- Job: pass torque from a motor pinion to the next gear wheel in a small wheel drive. It turns at 1,000 rpm on a fixed, hardened 4 mm dowel.
- Heights are from the gearbox's outside face on which the motor is mounted. Motor pinion: brass, module 0.6, 17 teeth, 25.5 mm away, from 5.5 to 12.5 mm.
- Driven wheel: sintered steel, module 0.8, 56 teeth, 28.8 mm away, from 12.5 to 18.5 mm.
- All teeth have a 20 degree pressure angle.
- End stops: a 9 mm boss at 6.3 mm, and a nose 6.6 mm across at 19.7 mm. Round the nose there is 0.8 mm of extra depth.
- Torque: 0.22 N m rated, 0.35 N m peak, with the losses of the later gears.
- It should run quietly against metal gears, greased once for life.

Each robot has two drives with one each: 4,000 a year.

Centre distances settle the teeth. Toward the motor: 2 × 25.5/0.6 - 17 = 68. Toward the driven wheel: 2 × 28.8/0.8 - 56 = 16. I join both gears in one acetal moulding, which is quiet, slides well on the dowel and needs no joint between them.

The small gear is the critical one. At peak it carries 0.35/0.0064 = 55 N on 6 mm of face width, which gives about 43 MPa at the tooth root. Acetal bears that as a short peak; life at the rated load is to be tested.

The large gear is 5 mm wide and the small one 8 mm. The whole is 13 mm long between stops 13.4 mm apart. The bore is 4.15 mm.

A ring-shaped recess, 2.3 mm deep, leaves a web of 2.7 mm. This matches the rim, so the wheel shrinks evenly and stays round. The gate sits on the small gear's end, outside the 6.6 mm nose, where its stub has room.

The model, in FreeCAD:

```python
"""First cluster."""

import math
import FreeCAD as App
import Part
from FreeCAD import Vector

PIN_D = 4
STAGES = ((0.6, 17, 68), (0.8, 16, 56), (1, 15, 45))  # module, pinion, wheel: 42 to 1
CLUSTER_1_Z = (6.5, 11.5, 19.5)
THINNING = 0.1  # of each tooth, in modules


def polar(radius, angle):
    return Vector(radius * math.cos(math.radians(angle)), radius * math.sin(math.radians(angle)), 0)


def prism(face, z0, z1):
    """The face, set at z0 and drawn out to z1."""
    return face.translated(Vector(0, 0, z0)).extrude(Vector(0, 0, z1 - z0))


def teeth(module, count, turn=0):
    """Involute teeth of 20 degrees, one of them at the angle turn."""
    pitch = module * count / 2
    base, tip, root = pitch * math.cos(math.radians(20)), pitch + module, pitch - 1.25 * module

    def involute(r):
        a = math.acos(min(base / r, 1))
        return math.degrees(math.tan(a) - a)

    def half(r):
        return math.degrees((math.pi / 2 - THINNING) / count) + involute(pitch) - involute(r)

    low = max(base, root)
    radii, edges = (low, (low + tip) / 2, tip), []
    for k in range(count):
        middle = turn + 360 * k / count
        up = [polar(r, middle - half(r)) for r in radii]
        down = [polar(r, middle + half(r)) for r in radii[::-1]]
        corners = [
            down[2],
            polar(root, middle + half(low)),
            polar(root, middle + 360 / count - half(low)),
            polar(low, middle + 360 / count - half(low)),
        ]
        edges += [Part.Arc(*up).toShape(), Part.LineSegment(up[2], down[0]).toShape(), Part.Arc(*down).toShape()]
        edges += [Part.LineSegment(a, b).toShape() for a, b in zip(corners, corners[1:]) if a.distanceToPoint(b) > 1e-6]
    return Part.Face(Part.Wire(edges))


def cluster_outlines(stage):
    """The wheel of one stage, with a gap toward its pinion, and the pinion of the next."""
    module, _, count = STAGES[stage]
    return teeth(module, count, 180 / count), teeth(*STAGES[stage + 1][:2])


(low, middle, high), (wheel, pinion) = CLUSTER_1_Z, cluster_outlines(0)
cluster = prism(wheel, low, middle).fuse(prism(pinion, middle, high)).removeSplitter()

base = Vector(0, 0, low)
groove = Part.makeCone(17, 16.8, 2.3, base).cut(Part.makeCone(4.6, 4.8, 2.3, base))
cluster = cluster.cut(groove)
cluster = cluster.cut(Part.makeCylinder((PIN_D + 0.15) / 2, high - low, base))

result = cluster
Part.show(result)
```
